This is the front half of a small air gripper: it closes the cylinder behind it and guides two jaws that open up and down.

Datum: joint face with the cylinder, and the gripper's axis.

- Cylinder block: 31 wide, 38 high, bore 22 mm. Four M3 screws from behind at ±12.5 across, ±16 up. An O-ring in a recess round the bore's mouth, 24.6 mm across and 0.8 deep, seals against this part's joint face.
- Piston rod: 7.95 mm, must be guided and sealed. Its blade, 4 mm thick and 20 high, starts 4.1 mm ahead of the joint and moves 3.6 mm forward. There the piston stops against this part, 2 mm behind the joint.
- Jaws: 24.6 mm wide, from 6.8 mm ahead; when open they reach 13.7 mm above and below the axis.
- Two upright guide rods, hardened pins 4 × 36 mm, 11.4 mm ahead, at ±8.5 across. Each takes about 400 N sideways and must be replaceable.
- Fingers begin 16.9 mm ahead.
- Air up to 8 bar. 300 a year.

One block does both jobs. Its rear wall is the cylinder's head, with a spigot 21.95 mm across and 2 mm long that centres it in the bore. The wall is 5.4 mm thick at the spigot, which gives room for the 8 mm rod bore and a seal groove. At 8 bar the air pushes on it out to the wall of the O-ring's recess, 24.6 mm across, with at most 0.8 × 475 = 380 N, or 95 N on each corner screw.

The window is 25.4 × 28 mm, so the jaws keep 0.4 mm at each side and about 0.3 mm at full opening. Walls 5 mm thick remain above and below to hold the rods. Each rod slips through one wall and is pressed into the other, up to a smaller hole through which it can be knocked out.

6061 is milled from the front and anodised. Spigot and rod bore are cut in one set-up, and each rod's holes in line through both walls. Spare M4 threads lie in the top and bottom.

The part in build123d (millimetres):

```python
"""Jaw housing. Its rear wall is the cylinder's head.

z = 0 is the cylinder's rear face, 12.5 behind the joint face; z points forward, y up.
"""

from math import radians, tan
from build123d import *

PITCH = {3: 0.5, 4: 0.7, 5: 0.8}  # metric coarse threads
POINT = 140
LEAD = 0.3  # lead-in and edge chamfer
PRESS = 0.025
SLIP = 0.02
PISTON_DEPTH = 1.28
PISTON_WIDTH = 2
GRIP_W = 31
GRIP_H = 38
CYLINDER_L, GRIP_L, GRIP_EDGE = 12.5, 29, 1.5
TIE_X = 12.5
TIE_Y = 16
TIE_THREAD = 4.8
GRIP_BORE = 22
SPIGOT_L = 2
WINDOW_W, WINDOW_H, WINDOW_R, WINDOW_FLOOR = 25.4, 28, 2.2, 15.9
TOP_HOLES_X, TOP_HOLES_Z, VENT_Z, VENT_D, VENT_DEPTH = 6.25, 18.3, 18.5, 2.2, 3.2  # spare M4 mounting threads, and vents of the corner threads
GUIDE_D, GUIDE_X, GUIDE_Z, GUIDE_L, GUIDE_MOUTH = 4, 8.5, 23.9, 36, 0.5
GUIDE_SINK, GUIDE_STOP_D, GUIDE_RECESS = 0.3, 3.4, 0.9  # each rod slips through one wall, and is pressed into the other up to a knock-out hole; the left one comes from below
ROD_BORE = 8
ROD_D = 7.95
ROD_SEAL_Z = 13.2
DOWN = (Align.CENTER, Align.CENTER, Align.MAX)
CUT = Mode.SUBTRACT
SIDES = (-1, 1)


def point_length(d):
    return d / 2 / tan(radians(POINT / 2))


def entry(at, along):
    """The place where a hole starts, and the way it goes."""
    return Plane(origin=at, z_dir=-Vector(along)).location


def bored(d, depth):
    Cylinder(d / 2, depth, align=DOWN, mode=CUT)


def drilled(d, depth):
    bored(d, depth)
    with Locations((0, 0, -depth)):
        Cone(0, d / 2, point_length(d), align=DOWN, mode=CUT)


def sunk(d, size=LEAD):
    Cone(d / 2, d / 2 + size, size, align=DOWN, mode=CUT)


def tap_drill_depth(size, depth):
    return round(depth + 1.5 * PITCH[size] + 0.1, 2)


def tapped(size, depth, drill_depth=None):
    bored(size, depth)
    drilled(size - PITCH[size], drill_depth or tap_drill_depth(size, depth))


def half_section(*corners):
    """The sketch to revolve about z, from (diameter, z) corners."""
    with BuildSketch(Plane.XZ) as section:
        with BuildLine():
            Polyline([(d / 2, z) for d, z in corners], close=True)
        make_face()
    return section.sketch


def gripper_outline(z=0):
    with BuildSketch(Plane.XY.offset(z)) as outline:
        Rectangle(GRIP_W, GRIP_H)
        chamfer(outline.vertices(), GRIP_EDGE)
    return outline.sketch


TIES = [(a * TIE_X, b * TIE_Y) for a, b in ((1, 1), (-1, 1), (-1, -1), (1, -1))]


def window_outline():
    with BuildSketch(Plane.XY.offset(WINDOW_FLOOR)) as outline:
        RectangleRounded(WINDOW_W, WINDOW_H, WINDOW_R)
    return outline.sketch


SPIGOT_D, SPIGOT_Z = GRIP_BORE - 0.05, CYLINDER_L - SPIGOT_L
WALL, ROD_GROOVE_D = (GRIP_H - WINDOW_H) / 2, ROD_D + 2 * PISTON_DEPTH

with BuildPart() as housing:
    extrude(gripper_outline(CYLINDER_L), amount=GRIP_L - CYLINDER_L)
    chamfer(housing.faces().sort_by(Axis.Z)[-1].edges(), LEAD)
    revolve(half_section((0, SPIGOT_Z), (SPIGOT_D - 2 * LEAD, SPIGOT_Z), (SPIGOT_D, SPIGOT_Z + LEAD), (SPIGOT_D, CYLINDER_L), (0, CYLINDER_L)), Axis.Z)
    extrude(window_outline(), amount=GRIP_L, mode=CUT)
    with Locations((0, 0, WINDOW_FLOOR)):
        bored(ROD_BORE, WINDOW_FLOOR)
        sunk(ROD_BORE)
    with Locations((0, 0, ROD_SEAL_Z)):
        Cylinder(ROD_GROOVE_D / 2, PISTON_WIDTH, mode=CUT)
    with Locations(*[entry((x, y, CYLINDER_L), (0, 0, 1)) for x, y in TIES]):
        tapped(3, TIE_THREAD)
    for side in SIDES:  # top and bottom are alike, turned half round
        with Locations(*[entry((x * TOP_HOLES_X, side * GRIP_H / 2, TOP_HOLES_Z), (0, -side, 0)) for x in SIDES]):
            bored(4, WALL)
            sunk(4, 0.2)
        with Locations(entry((side * GUIDE_X, side * GRIP_H / 2, GUIDE_Z), (0, -side, 0))):  # the way in of one guide rod, and its seat
            bored(GUIDE_D + SLIP, WALL)
            sunk(GUIDE_D + SLIP, GUIDE_MOUTH)
            bored(GUIDE_D - PRESS, GUIDE_SINK + GUIDE_L)
            bored(GUIDE_STOP_D, GRIP_H)
        with Locations(entry((-side * GUIDE_X, side * GRIP_H / 2, GUIDE_Z), (0, -side, 0))):  # mouth of the other's knock-out hole
            bored(GUIDE_D, GUIDE_RECESS)
            sunk(GUIDE_D, GUIDE_MOUTH)
        with Locations(*[entry((x * TIE_X, side * GRIP_H / 2, VENT_Z), (0, -side, 0)) for x in SIDES]):
            drilled(VENT_D, VENT_DEPTH)

result = housing.part
```
